A carbon propeller has to be mounted on a drone's motor and exchanged in the field with one spanner. Your part goes between the two.

Datum is the flat top of the motor's rotor. Out of it stands the shaft's head, 6.5 mm across and 2 mm high, which is your centring. Two M3 threads, 4 mm deep, lie 6.5 mm either side of the axis.

The propeller's hub is 7 mm thick and 21 mm across. It has a 6.1 mm bore and two holes for 3 mm pins on 12 mm centres, and must sit flat. An M6 washer, 1.6 mm, and an M6 lock nut hold it down. The pins are standard dowels, 3 x 12 mm.

Peak torque is 0.6 N m and lift 23 N, at up to 7,800 rpm. Six to a machine, 600 a year.

Torque should not rely on the nut's friction, so two dowels drive the propeller. At 0.6 N m each carries 0.6 / 0.012 = 50 N. They are bonded into 3.02 mm holes right through a 7 mm thick disc, stand on the rotor and project 5 mm into the propeller's hub.

The M3 screws sit a quarter turn from the pins. Their heads are sunk in counterbores 3.5 mm deep, so the propeller lies flat; 3.5 mm of metal remains under them.

The M6 stud is part of the disc and 18 mm tall. Hub and washer take 8.6 mm of it, which leaves 9.4 mm for the nut. A full-height one is up to 8 mm high, so the stud's end stands at least 1.4 mm out of it. A 16 mm stud would enter the nylon ring but could end 0.6 mm short of the nut's top, and the nut couldn't be trusted to lock and keep the propeller on. The disc is 22 mm across and supports the hub almost to its edge.

Stud and seat are turned together from 7075-T6, which keeps the seat square to the stud. A 6.52 mm recess underneath, 2.5 mm deep, fits over the shaft's head without bottoming.

The part in FreeCAD (millimetres):

```python
"""Propeller adapter."""

import math
import FreeCAD as App
import Part
from FreeCAD import Vector

M3_CLEAR = 3.4
LEAD_IN = 0.3
BOND_PLAY = 0.02  # room for retaining compound
SHAFT_HEAD = 6.5
ADAPTER_D = 22
ADAPTER_H = 7
STUD_D = 6
STUD_H = 18  # passes right through a full-height lock nut
ADAPTER_BORE_DEEP = 2.5
ADAPTER_SCREW_R, ADAPTER_SEAT, COUNTERBORE = 6.5, 3.5, 6
PIN_D = 3
PIN_R = 6
PIN_ANGLE, SCREW_ANGLE = 45, 135


def polar(angle, r, across=0):
    c, s = math.cos(math.radians(angle)), math.sin(math.radians(angle))
    return r * c - across * s, r * s + across * c


ADAPTER_SCREWS = [polar(SCREW_ANGLE + a, ADAPTER_SCREW_R) for a in (0, 180)]
DRIVE_PINS = [polar(PIN_ANGLE + a, PIN_R) for a in (0, 180)]


def half_section(points):
    """A turned piece's outline as (radius, height)."""
    outline = [Vector(r, 0, z) for r, z in points]
    return Part.Face(Part.makePolygon(outline + outline[:1]))


bore, rim, stud, top = SHAFT_HEAD / 2 + 0.01, ADAPTER_D / 2, STUD_D / 2, ADAPTER_H + STUD_H
adapter = half_section([(bore + LEAD_IN, 0), (rim, 0), (rim, ADAPTER_H - 0.8), (rim - 0.8, ADAPTER_H), (stud, ADAPTER_H), (stud, top - 0.7),
                        (stud - 0.7, top), (0, top), (0, ADAPTER_BORE_DEEP), (bore, ADAPTER_BORE_DEEP), (bore, LEAD_IN)]).revolve(Vector(0, 0, 0), Vector(0, 0, 1), 360)
for x, y in ADAPTER_SCREWS:
    adapter = adapter.cut(Part.makeCylinder(M3_CLEAR / 2, ADAPTER_H, Vector(x, y, 0)))
    adapter = adapter.cut(Part.makeCylinder(COUNTERBORE / 2, ADAPTER_H - ADAPTER_SEAT, Vector(x, y, ADAPTER_SEAT)))
for x, y in DRIVE_PINS:
    adapter = adapter.cut(Part.makeCylinder((PIN_D + BOND_PLAY) / 2, ADAPTER_H, Vector(x, y, 0)))

result = adapter
Part.show(result)
```
